- Housing of an air-driven quarter-turn wrist; 3,000 a year.
- Datum: mid-length (x), gripper-side face (y), output axis (z), which runs along y.
- Arm: face at y = 64; M5 screws at x ±32.6, z +7 and −16. Keep 50 mm by 20 mm deep free between them. Pads need a slot 13.5 wide, 7.5 deep, and a 5 mm hole at y = 51.5, both along x at z = −4.5.
- Piston for a 16 mm bore: y 19.5, z +12. Its O-rings slide in from the ends.
- Sliding bar, 12 × 10 mm: y 19.5, z −14.
- Bearings: 22 × 6 at y 4–10, 24 × 6 at y 32–38, with shim and circlip behind. Pinion, 22 mm, between; its 10 mm shaft leaves through the gripper-side face. All enter from the arm side.
- End covers at x ±39: M4 screws at y 5.25 and 33.75, z 13.2, and y 8.25 and 30.75, z −15.5; 3 mm dowels at y 7.5 and 31.5, z −3; 20 × 1.5 face O-ring round the piston.
- Loads: 9 bar; 1,000 N on a cover; 30 N towards the gripper.

Arm pads, slots and outline all run along x, so one extrusion in 6063-T6 forms them. At 3,000 a year the die costs less than milling them each time. The blank is sawn to 78 mm, and milling the middle away leaves two 12.8 mm legs, 52.4 mm apart.

The bore is cut at 16.03 mm, because hard anodising closes it. The bearing seats, 21.98 and 24 mm, and the 2.98 mm dowel holes are cut to their finished size: coated, they would close by the same 0.03 mm and grip too hard. So they and the threads are plugged before the bath and stay bare: 18 rubber plugs a body, one of them in each bearing seat, with the cavity between left open. The bore opens to 17 mm at its mouths, on a 20° ramp for the O-rings. It is also 17 mm wide where the pinion cavity breaks in, so a passing seal meets no edge. The bar's channel is broached to 12.2 × 10.2 mm and leaves 1.9 mm to the flat side.

One stepped bore from the arm side takes both bearings. Its 22.8 mm cavity lets the 22 mm bearing through to a shoulder, which carries the 30 N pull. The M4 threads for the covers are 9 mm deep.

CAD program (CadQuery, mm):

```python
"""Body."""

import math
import cadquery as cq

BODY_L = 78
AXIS_H = 21  # flat side to the shaft's axis
ROOF_Z = 26
ROOF_W = 16.5  # the roof's flat
FACE_W = 33  # the face that the shaft leaves
FOOT_BEVEL = 5  # from the shaft face to the flat side
BORE_Y = 19.5  # middle of the roof, the plates and both racks
FLOOR_Y = 42  # between the legs
SHOULDER_Z = 15.3  # where the roof meets the legs
TIP_Y = 64
LEG_T = 12.8
LEG_W = 33  # at the tip
LEG_R = 5
CREST_R, FACE_R, EDGE_R = 5, 1, 0.5
FLUTE_R, FLUTE_DEPTH, FLUTE_PITCH = 1, 0.45, 3.8
FACE_FLUTE_Z = 9
FORK_W, FORK_DEPTH = 13.5, 7.5
MOUNT_PITCH = 23  # M5 holes for the picker's arm, across the prongs of one leg
MOUNT_THREAD = 10
CROSS_Y = 51.5
LEAD = 0.5  # chamfer at the mouths of the bar's channel and the bearing bore
MOUTH = 0.3  # chamfer at small holes
M4, M5 = (4, 0.7), (5, 0.8)
DRILL_POINT = 140
DRILL_PAST = 3  # tap drill beyond the thread
MODULE = 1
TEETH = 20
PINION_W = 12
PISTON_Z = 12
BORE_D = 16  # H8 once anodised
BORE_COAT = 0.03  # room in the bore for the hard anodising; bearing seats, dowel holes and threads are plugged
RAMP_D, RAMP_ANGLE, RAMP_BLEND = 17, 20, 3  # lead-in for the seals at both mouths, ISO 3601-2
RECESS_L, RECESS_ANGLE = 22, 14  # the bore is RAMP_D wide at the pinion's window, so a passing seal meets no edge
FACE_GROOVE_D, FACE_GROOVE_W, FACE_GROOVE_DEPTH = 22.6, 2, 1.15
STOP_Z = -14  # the channel carries no pressure and needs no seal
STOP_RACK_R, CHANNEL_PLAY = 0.5, 0.2  # corners of the bar, and its play in width and height
OPENING_D = 14
FRONT_BEARING, FRONT_Y = (10, 22, 6, 13.8), 4  # 6900-2RS C3
REAR_BEARING, REAR_Y = (12, 24, 6, 15.8), 32  # 6901ZZ
SEAT_GRIP = 0.02
SHIM = (21, 23.9, 0.3)  # chosen from 0.1 to 0.8 for 0.1 of end play
CAVITY_D = 22.8  # round the pinion
SEAT_CLEAR = 0.3  # under the rear bearing, and under the front one's inner ring and seal
SHOULDER_D = 19  # the front bearing's outer ring bears outside this
CIRCLIP_D = 25.2
CIRCLIP_SLOT = 1.3
PLATE_SCREWS = [(side * across, z) for across, z in ((14.25, 13.2), (11.25, -15.5)) for side in (-1, 1)]
PLATE_THREAD = 9  # in the body
DOWELS = [(side * 12, -3) for side in (-1, 1)]  # locate and clock the plate
DOWEL_D, DOWEL_L, DOWEL_OUT = 3, 8, 2.5  # ISO 2338 m6
DOWEL_GRIP = 0.02
DOWEL_DRILL, DOWEL_PAST = 2.8, 1  # ahead of the reamer
END_X = BODY_L / 2
LEG_Z = LEG_W / 2 - AXIS_H
MOUNT_HOLES = [(end * (END_X - LEG_T / 2), LEG_Z + side * MOUNT_PITCH / 2) for end in (-1, 1) for side in (-1, 1)]
PITCH_R = MODULE * TEETH / 2
STOP_LINE = -STOP_Z - PITCH_R
STOP_RACK_H = 2 * (STOP_LINE + MODULE)
CHANNEL = (PINION_W + CHANNEL_PLAY, STOP_RACK_H + CHANNEL_PLAY, STOP_RACK_R)  # width, height, corners
REAMED_D = BORE_D + BORE_COAT
RAMP_L, RECESS_RAMP_L = ((RAMP_D - REAMED_D) / 2 / math.tan(math.radians(angle)) for angle in (RAMP_ANGLE, RECESS_ANGLE))
FRONT_SEAT_D = FRONT_BEARING[1] - SEAT_GRIP
FRONT_END = FRONT_Y + FRONT_BEARING[2]
REAR_END = REAR_Y + REAR_BEARING[2]
CIRCLIP_Y = REAR_END + SHIM[2]
CAVITY_Y = FRONT_END + MOUTH
CLEAR_Y = FRONT_Y - SEAT_CLEAR
DOWEL_DEPTH = DOWEL_L - DOWEL_OUT


def turned(outline):
    """A solid of revolution from (radius, place along the axis) points."""
    return cq.Workplane("XZ").polyline(outline).close().revolve(360, (0, 0, 0), (0, 1, 0))


def blind_hole(size, depth, drill, past):
    """A blind hole below z = 0, with its mouth chamfer and the drill's point. A smaller drill goes past a tap or reamer."""
    r, core, floor = size / 2, drill / 2, -depth - past
    point = core / math.tan(math.radians(DRILL_POINT / 2))
    return turned([
        (0, 0), (r + MOUTH, 0), (r, -MOUTH), (r, -depth), (core, -depth), (core, floor), (0, floor - point)])


def tapped_hole(thread, depth):
    return blind_hole(thread[0], depth, thread[0] - thread[1], DRILL_PAST)


def piston_bore():
    """The bore along x, with a ramp at each mouth and the recess at the pinion's window."""
    r, wide = REAMED_D / 2, RAMP_D / 2
    half = [(RECESS_L / 2, wide), (RECESS_L / 2 + RECESS_RAMP_L, r), (END_X - RAMP_L, r), (END_X, wide), (END_X, 0)]
    return (
        cq.Workplane("XY")
        .polyline(half + [(-x, y) for x, y in half[::-1]])
        .close()
        .revolve(360, (0, 0, 0), (1, 0, 0))
        .edges()
        .filter(lambda e: abs(abs(e.Center().x) + RAMP_L - END_X) < 0.01)
        .fillet(RAMP_BLEND)
    )


def body_corners():
    """The extrusion's corners as (y, z, radius), anticlockwise."""
    return [
        (0, -FACE_W / 2, FACE_R), (FOOT_BEVEL, -AXIS_H, FACE_R), (TIP_Y, -AXIS_H, EDGE_R), (TIP_Y, LEG_W - AXIS_H, EDGE_R),
        (FLOOR_Y, SHOULDER_Z, FACE_R), (BORE_Y + ROOF_W / 2, ROOF_Z, CREST_R), (BORE_Y - ROOF_W / 2, ROOF_Z, CREST_R), (0, FACE_W / 2, FACE_R)]


def flute_centres():
    """Centres of the flutes as (y, z), on the roof, its slopes and the shaft face."""
    shoulder, rear_crest, front_crest, eaves = (cq.Vector(c[0], c[1], 0) for c in body_corners()[-4:])
    middle = (front_crest - eaves).Length / 2  # from a crest to the middle flute of a slope
    front, rear = (front_crest - eaves).normalized(), (shoulder - rear_crest).normalized()
    roof = [
        (front_crest - front * middle, front),
        (cq.Vector(BORE_Y, ROOF_Z, 0), cq.Vector(1, 0, 0)),
        (rear_crest + rear * middle, rear)]
    proud = FLUTE_R - FLUTE_DEPTH
    centres = [(-proud, FACE_FLUTE_Z), (-proud, -FACE_FLUTE_Z)]
    for at, way in roof:
        for k in (-1, 0, 1):
            along = k * FLUTE_PITCH
            centres.append((at.x + along * way.x - proud * way.y, at.y + along * way.y + proud * way.x))
    return centres


def extrusion():
    """The extrusion with its flutes and the legs' fork."""
    corners = body_corners()
    solid = cq.Workplane("YZ").polyline([c[:2] for c in corners]).close().extrude(END_X, both=True)
    for y, z, r in corners:
        solid = solid.edges(cq.selectors.NearestToPointSelector((0, y, z))).fillet(r)
    flutes = cq.Workplane("YZ").pushPoints(flute_centres()).circle(FLUTE_R).extrude(END_X, both=True)
    fork = cq.Workplane("YZ").pushPoints([(TIP_Y, LEG_Z)]).slot2D(2 * FORK_DEPTH, FORK_W).extrude(END_X, both=True)
    return (
        solid.cut(flutes)
        .cut(fork)
        .edges("|X")
        .filter(lambda e: e.Center().y > TIP_Y - 0.01 and abs(e.Center().z - LEG_Z) < FORK_W / 2 + 0.01)
        .fillet(EDGE_R)
    )


front_r, rear_r, cavity_r = FRONT_SEAT_D / 2, REAR_BEARING[1] / 2, CAVITY_D / 2
seat_y, slot_y = REAR_Y - SEAT_CLEAR, CIRCLIP_Y + CIRCLIP_SLOT
cross_bore = turned([
    (0, 0), (OPENING_D / 2, 0), (OPENING_D / 2, CLEAR_Y), (SHOULDER_D / 2, CLEAR_Y), (SHOULDER_D / 2, FRONT_Y),
    (front_r, FRONT_Y), (front_r, FRONT_END), (front_r + MOUTH, CAVITY_Y),
    (cavity_r, CAVITY_Y), (cavity_r, seat_y), (rear_r, seat_y),
    (rear_r, CIRCLIP_Y), (CIRCLIP_D / 2, CIRCLIP_Y), (CIRCLIP_D / 2, slot_y), (rear_r, slot_y),
    (rear_r, FLOOR_Y - LEAD), (rear_r + LEAD, FLOOR_Y), (0, FLOOR_Y)])
plate_hole, mount_hole = tapped_hole(M4, PLATE_THREAD).val(), tapped_hole(M5, MOUNT_THREAD).val()
dowel_hole = blind_hole(DOWEL_D - DOWEL_GRIP, DOWEL_DEPTH, DOWEL_DRILL, DOWEL_PAST).val()

# Gap between the legs
gap = (
    cq.Workplane("XY")
    .box(BODY_L - 2 * LEG_T, TIP_Y, 2 * ROOF_Z, centered=(True, False, True))
    .edges("|Z")
    .fillet(LEG_R)
    .translate((0, FLOOR_Y, 0))
)
body = extrusion().cut(gap)

# Piston bore and stop rack channel
body = body.cut(piston_bore().translate((0, BORE_Y, PISTON_Z)))
channel_w, channel_h, channel_r = CHANNEL
channel = (
    cq.Workplane("XY")
    .box(BODY_L, channel_w, channel_h)
    .edges("|X")
    .fillet(channel_r)
    .translate((0, BORE_Y, STOP_Z))
)
body = (
    body.cut(channel)
    .edges()
    .filter(
        lambda e: abs(e.Center().x) > END_X - 0.01
        and abs(e.Center().y - BORE_Y) < channel_w / 2 + 0.01
        and abs(e.Center().z - STOP_Z) < channel_h / 2 + 0.01
    )
    .chamfer(LEAD)
)

for end in (1, -1):
    face = cq.Workplane(cq.Plane(origin=(end * END_X, BORE_Y, 0), xDir=(0, end, 0), normal=(end, 0, 0)))
    # Groove for the plate's O-ring
    groove = (
        face.pushPoints([(0, PISTON_Z)])
        .circle(FACE_GROOVE_D / 2)
        .circle(FACE_GROOVE_D / 2 - FACE_GROOVE_W)
        .extrude(-FACE_GROOVE_DEPTH)
    )
    body = (
        body.cut(groove)
        .cut(face.pushPoints(PLATE_SCREWS).eachpoint(lambda loc: plate_hole.moved(loc), True))
        .cut(face.pushPoints(DOWELS).eachpoint(lambda loc: dowel_hole.moved(loc), True))
        .copyWorkplane(face)
        .pushPoints([(end * (CROSS_Y - BORE_Y), LEG_Z)])
        .cskHole(M5[0], M5[0] + 2 * MOUTH, 90, END_X)
    )

# Opening, bearing seats, pinion cavity and circlip groove
body = body.cut(cross_bore.rotate((0, 0, 0), (1, 0, 0), -90))

# Four M5 holes for the picker's arm
body = body.cut(
    cq.Workplane("ZX", origin=(0, TIP_Y, 0))
    .pushPoints([(z, x) for x, z in MOUNT_HOLES])
    .eachpoint(lambda loc: mount_hole.moved(loc), True)
)

result = body
```
